Join a hip drive to its hollow arm on a walking exoskeleton. Origin: hip axis at the drum's outer face; y along the neck, z outward.

- Drive housing: boss faces at z −10.5; M3 threads at (±6, 46), (±6, 57); 3 mm dowels at (±11.6, 43.5), standing 3.5 proud.
- Arm: mouth at y 74, z −9.5, its hollow 24 × 12 with rounded sides, 20 deep, leaning 5 mm toward −z over that depth. Bonded, 0.15 gap.
- Belt link: two shoulder screws, M3 × 6 thread, at (±6.5, 67), entering from below and seating at z −14.5. They pull with 65 N.
- A 4 mm harness passes at x 0, z −7.4 into the arm, in a 6.2 mm sleeve from y 65 to 70.
- Room: half-width 15.3 at y 44, 12 at y 57, 10.4 at y 74; nothing below y 39.

It carries 16 N m about z, 65 N across the origin and up to 11 N m of tilt, all reversing at each step. One design fits both sides; 10,000 a year.

All the hip's torque passes through a neck barely 20 mm wide, with threads in it, so I choose stainless 420. Metal injection moulding forms plate and tang in one piece, and it is hardened only to 34 HRC, where the threads still bear well.

The plate is 4 mm thick. The dowels take (16 + 65 × 0.0435) / 0.0232 = 810 N each, or 810 / (3 × 3.5) = 77 N/mm² on the plate. One sits in a hole and the other in a slot 0.4 mm longer, so their spacing can vary; both are cut in one set-up. The four screws hold the plate down against the tilt; they have 3.4 mm clearance holes and sunk heads.

The tang is two prongs with a 12 mm way between them for the harness. The plate runs into their roots at full width, because a slit there would weaken the most stressed place. Only its lower corners are bevelled, to enter the arm's rounded mouth.

Two pads, 3 mm high, give the link screws 7 mm of thread and leave the sleeve its room between them.

The part in CadQuery (millimetres):

```python
"""Arm fitting. Bonded in the arm; four screws hold it in the neck, and two dowels take the hip's torque, one in a hole and one in a slot. In the drum's frame."""

import math
import cadquery as cq

DRAFT = 1
FINE_DRAFT = 0.6
GLUE = 0.15
PRONG_GAP = 12
FULL = 2.6
SOCKET_WALL = 2
NECK_L = 74
NECK_HALF = 14
NECK_THICK = 16
SEAM = -9.5
ARM_TANG = 20
ARM_SHEAR = 5
FITTING_Z = -10.5
FITTING_T = 4
FITTING_SCREWS = [(-6, 57), (6, 57), (-6, 46), (6, 46)]
FITTING_OUTLINE, FITTING_ROOT = [(14.6, 40.3, 2), (14.6, 44), (10.9, 57), (10, 67)], NECK_L + 0.01 * ARM_TANG
FITTING_BEVEL = (6, 2.1, 1.1)  # length, width and height of the bevels by which the plate's lower corners enter the arm's mouth
DOWELS = [(-11.6, 43.5), (11.6, 43.5)]
DOWEL = (3, 8)
DOWEL_PLAY = 0.03
DOWEL_SLOT = 0.4
FITTING_WAY, FITTING_SEAT = 3.4, (6.2, 1.7)
LINK_Y = 67
LINK_SCREW_X = 6.5


def tan(degrees):
    return math.tan(math.radians(degrees))


def on_section(k, turn, inset):
    c, s = math.cos(turn), math.sin(turn)
    full = (abs(c) ** FULL + abs(s) ** FULL) ** (1 / FULL)
    return cq.Vector(
        (NECK_HALF - inset) * c / full,
        NECK_L + ARM_TANG * k,
        SEAM - ARM_SHEAR * k - (NECK_THICK / 2 - inset) * s / full,
    )


def flank(k, start, inset):
    points = [on_section(k, start + math.pi * i / 14, inset) for i in range(15)]
    return cq.Edge.makeSpline(points, parameters=[float(i) for i in range(15)])


def rod(sections, inset, seam=0.9):
    """The solid body through sections, inset under the skin."""
    wires = [cq.Wire.assembleEdges([flank(k, seam, inset), flank(k, seam + math.pi, inset)]) for k in sections]
    return cq.Workplane(obj=cq.Solid.makeLoft(wires))


def both_sides(right):
    return right + [(-u, *rest) for u, *rest in right[::-1]]


def fitting_slot():
    half, reach = PRONG_GAP / 2, 9
    y, z = NECK_L - 0.1 * ARM_TANG, SEAM + 0.1 * ARM_SHEAR
    right = [(half + reach * tan(FINE_DRAFT), -reach), (half, 0), (half + reach * tan(FINE_DRAFT), reach)]
    outline = cq.Wire.makePolygon([cq.Vector(x, y, z + h) for x, h in both_sides(right)], close=True)
    face = cq.Face.makeFromWires(outline)
    return cq.Workplane(obj=cq.Solid.extrudeLinear(face, cq.Vector(0, ARM_TANG, -ARM_SHEAR) * 1.2))


under, half, (length, width, height) = FITTING_Z - FITTING_T, FITTING_OUTLINE[-1][0], FITTING_BEVEL
below = cq.Workplane("XY", origin=(0, 0, under))

fitting = (
    below.polyline([p[:2] for p in both_sides([*FITTING_OUTLINE, (half, FITTING_ROOT)])])
    .close()
    .extrude(FITTING_T)
    .edges("|Z")
    .edges("<Y")
    .fillet(FITTING_OUTLINE[0][2])
)
for s in (1, -1):
    bevel = cq.Plane(origin=(s * half, FITTING_ROOT - length, under), normal=(s / width, 1 / length, -1 / height))
    fitting = fitting.cut(cq.Workplane(bevel).rect(200, 200).extrude(50))

pad_y0, pad_y1 = LINK_Y - 4.5, FITTING_ROOT + 0.1
for s in (1, -1):
    pad = (
        cq.Workplane("XY", origin=(s * (3.2 + 9.9) / 2, (pad_y0 + pad_y1) / 2, FITTING_Z))
        .rect(9.9 - 3.2, pad_y1 - pad_y0)
        .extrude(3, taper=DRAFT)
    )
    fitting = fitting.union(pad)

fitting = fitting.union(rod([0.01, 1], SOCKET_WALL + GLUE).cut(fitting_slot()))

for d, depth in (FITTING_SEAT, (FITTING_WAY, FITTING_T)):
    fitting = fitting.cut(below.pushPoints(FITTING_SCREWS).circle(d / 2).extrude(depth))
fitting = fitting.cut(
    below.pushPoints([(s * LINK_SCREW_X, LINK_Y) for s in (1, -1)]).circle(3 / 2).extrude(FITTING_T + 4)
)

dowel_d = DOWEL[0] + DOWEL_PLAY
fitting = fitting.cut(below.pushPoints([DOWELS[0]]).circle(dowel_d / 2).extrude(FITTING_T))
fitting = fitting.cut(below.pushPoints([DOWELS[1]]).slot2D(DOWEL_SLOT + dowel_d, dowel_d).extrude(FITTING_T))

result = fitting
```
